Each of a faucet's two valves needs a body that also brings in the water and bolts the faucet down; 20,000 a year. Heights count from the underside of the faucet's base, which is 10 thick with a 22 mm hole and a passage 16 x 5 opening into that hole at height 4.8. From above comes a G3/8 cartridge: its 22 mm flange rests at 16 on a 17 x 1.5 O-ring, its thread ends at 9, its windows are at 4.8, and its 14.5 mm nose ends at -6 on a 2 mm rubber seal. Below, a G1/2 nut clamps the deck between -14.6 and -22.6, and a G1/2 hose nut reaches 12 up the end, onto a flat seal of 18.4 x 11. Pressure is 8.6 bar, and a pull on the spout adds about 380 N of tension.

Everything is round about one axis except the port, so I turn it from CW617N bar and drill the port afterwards.

Outside, a 23.5 head presses on the base at height 10. Below it a 21.9 seat fits the 22 hole with a brazing gap. The G1/2 shank runs to -50, which leaves some 15 mm between the two nuts for a spanner.

Inside, a 15 mm bore ends in a floor at -7.6, where the nose squeezes its seal from 2 to 1.6. Only an 11 mm inlet goes on from there. The outer thread stops at -9, below the wide bore, so thread and bore never thin the same wall. The 380 N is about 2 MPa in the threaded part.

A gallery of 17.4 round the windows lets water reach the single 5 mm port whichever way the cartridge ends up when tightened. The O-ring's recess is 1.2 deep, a 20% squeeze.

CAD program (OpenSCAD, mm):

```openscad
// Stem.

$fn = 96;

G3_8 = [16.66, 1.337];
G1_2 = [20.96, 1.814];
START_G1_2 = 1.2;
SEAL_SET = 1.6;
BASE_T = 10;
WATERWAY_Z = 4.8;
STEM_SEAT = 22;
BRAZE_PLAY = 0.1;
STEM_TOP = 16;
STEM_HEAD_D = 23.5;
SHANK_END = -50;
STEM_SHAPE = [
    [G1_2[0] - 2 * START_G1_2, SHANK_END],
    [G1_2[0], SHANK_END + START_G1_2],
    [G1_2[0], -1.5],
    [STEM_SEAT - BRAZE_PLAY, -0.5],
    [STEM_SEAT - BRAZE_PLAY, BASE_T],
    [STEM_HEAD_D, BASE_T],
    [STEM_HEAD_D, STEM_TOP]
];
GLAND_D = 20.4;
GLAND_DEPTH = 1.2;
GALLERY_D = 17.4;
GALLERY_TOP = 8.5;
GALLERY_FOOT = 1;
PORT_D = 5;
VALVE_BORE = 15;
NOSE_END = -6;
INLET_D = 11;
VALVE_SEAT = NOSE_END - SEAL_SET;
EPS = 0.01;

// A solid of revolution about Z from the [diameter, z] corners of its section.
module lathed(corners) {
    rotate_extrude()
        polygon([for (c = corners) [c[0] / 2, c[1]]]);
}

// A bore on the axis, sunk from the top of the stem.
module bore(d, depth) {
    translate([0, 0, STEM_TOP - depth])
        cylinder(d = d, h = depth + EPS);
}

module stem() {
    difference() {
        lathed(concat([[0, SHANK_END]], STEM_SHAPE, [[0, STEM_TOP]]));
        bore(INLET_D, STEM_TOP - SHANK_END + EPS);
        bore(GLAND_D, GLAND_DEPTH);
        bore(VALVE_BORE, STEM_TOP - VALVE_SEAT);
        bore(G3_8[0], STEM_TOP - GALLERY_TOP + EPS);
    }
}

module gallery() {
    translate([0, 0, GALLERY_FOOT])
        cylinder(d = GALLERY_D, h = GALLERY_TOP - GALLERY_FOOT);
}

// port to the waterway
module port() {
    translate([0, 0, WATERWAY_Z])
        rotate([0, -90, 0])
            cylinder(d = PORT_D, h = STEM_SEAT);
}

difference() {
    stem();
    gallery();
    port();
}
```
